An upright thruster hangs in a cut-out of a 15 mm deck, and one bracket must hold its anodised aluminium body. Take the thruster's axis and the middle of the body's waist as datum. The waist is 55 mm in diameter and 46.4 mm long, between shoulders of 56 mm. The deck's underside lies 10 mm above the datum and its edge is 84 mm from the axis. Two countersunk M6 x 35 screws come down through it at 98 and 128 mm. The nozzle begins 32 mm above the datum. Thrust is 60 N, up or down, and the water runs along the axis past the bracket. The body must come off without being drilled. Sea water; 120 a year.

The bracket stands in the thruster's stream, so I make it a fin, edge-on to the flow: 20 mm thick, with its edges rounded by 8 mm.

Acetal sheet is routed to the outline, and the 55 mm seat is then milled across it. The seat is 46 mm long and sits between the shoulders, which stop the body sliding. Two steel bands pass through slots 33 mm from the axis and round the body, so nothing is drilled. They leave 5.5 mm of plastic behind the seat.

From 76 mm outward the fin steps down under the deck, 8 mm clear of its edge. The arm there is 33 mm high, enough for M6 threads 22 mm deep.

Downward thrust levers the fin about its tip at 140 mm: 60 × 140 × 42 / (42² + 12²) = 185 N on the inner screw. Twenty millimetres of thread in acetal hold that easily.

The part in CadQuery (millimetres):

```python
"""Vertical saddle. Lies under the upper deck by its edge.

x runs up the thruster's axis, with the middle of the body's waist at x = -63; y is the distance from that axis."""

import cadquery as cq

PORT = 11.11  # 7/16-20 UNF, the port of wet-mate bulkhead connectors
PITCH = {2: 0.4, 2.5: 0.45, 3: 0.5, 4: 0.7, 5: 0.8, 6: 1, 8: 1.25, 10: 1.5, 12: 1.75, PORT: 1.27}
TAP_DRILL = {2: 1.6, 2.5: 2.05, 3: 2.5, 4: 3.3, 5: 4.2, 6: 5, PORT: 9.9}
UPPER_Z = 348
WELL_R = 84
VERTICAL_Z = 401
BODY_REAR = -102
WAIST_D, WAIST_Z, SEAT_L = 55, -63, 46
SADDLE_T, SADDLE_EDGE_R, SADDLE_TAP = 20, 8, 22
SEAT_REAR = WAIST_Z - SEAT_L / 2
SPAR_L, SPAR_STEP, SPAR_BOLTS = 140, WELL_R - 8, (98, 128)  # a vertical thruster's
STRAP_W = 9
STRAP_PITCH = 19
STRAP_SLOT = 5.5
STRAP_WEB = 33


def pair(distance):
    return [(-distance / 2, 0), (distance / 2, 0)]


def drill_depth(size, depth):
    return depth + 2 * PITCH[size]


def tapped(places, size, depth):
    """Blind threads, and their tap drill's holes."""
    threads = places.circle(size / 2).extrude(-depth)
    cores = places.circle(TAP_DRILL[size] / 2).extrude(-drill_depth(size, depth))
    return threads.union(cores)


SEAT_START = WAIST_D / 2 - 3
STRAP_PLACES = [WAIST_Z + along for along, _ in pair(STRAP_PITCH)]

# The fin between its leading and its trailing edge.
fin = (
    cq.Workplane("XY")
    .box(SEAT_L, SPAR_L - SEAT_START, SADDLE_T, centered=(False, False, True))
    .translate((SEAT_REAR, SEAT_START, 0))
    .edges("|Y")
    .fillet(SADDLE_EDGE_R)
)

strap_slots = (
    cq.Workplane("XY")
    .pushPoints([(x, STRAP_WEB + STRAP_SLOT / 2) for x in STRAP_PLACES])
    .slot2D(STRAP_W + STRAP_SLOT, STRAP_SLOT)
    .extrude(SADDLE_T, both=True)
)

# the step that lies under the deck
step = (
    cq.Workplane("XY")
    .box(SEAT_L, SPAR_L, 2 * SADDLE_T, centered=(False, False, True))
    .edges("|Z")
    .fillet(4.5)
    .translate((UPPER_Z - VERTICAL_Z, SPAR_STEP, 0))
)

waist = cq.Workplane("YZ").circle(WAIST_D / 2).extrude(2 * BODY_REAR)

saddle_holes = cq.Workplane("YZ", origin=(UPPER_Z - VERTICAL_Z, 0, 0)).pushPoints([(y, 0) for y in SPAR_BOLTS])

result = fin.cut(strap_slots).cut(step).cut(waist).cut(tapped(saddle_holes, 6, SADDLE_TAP))
```
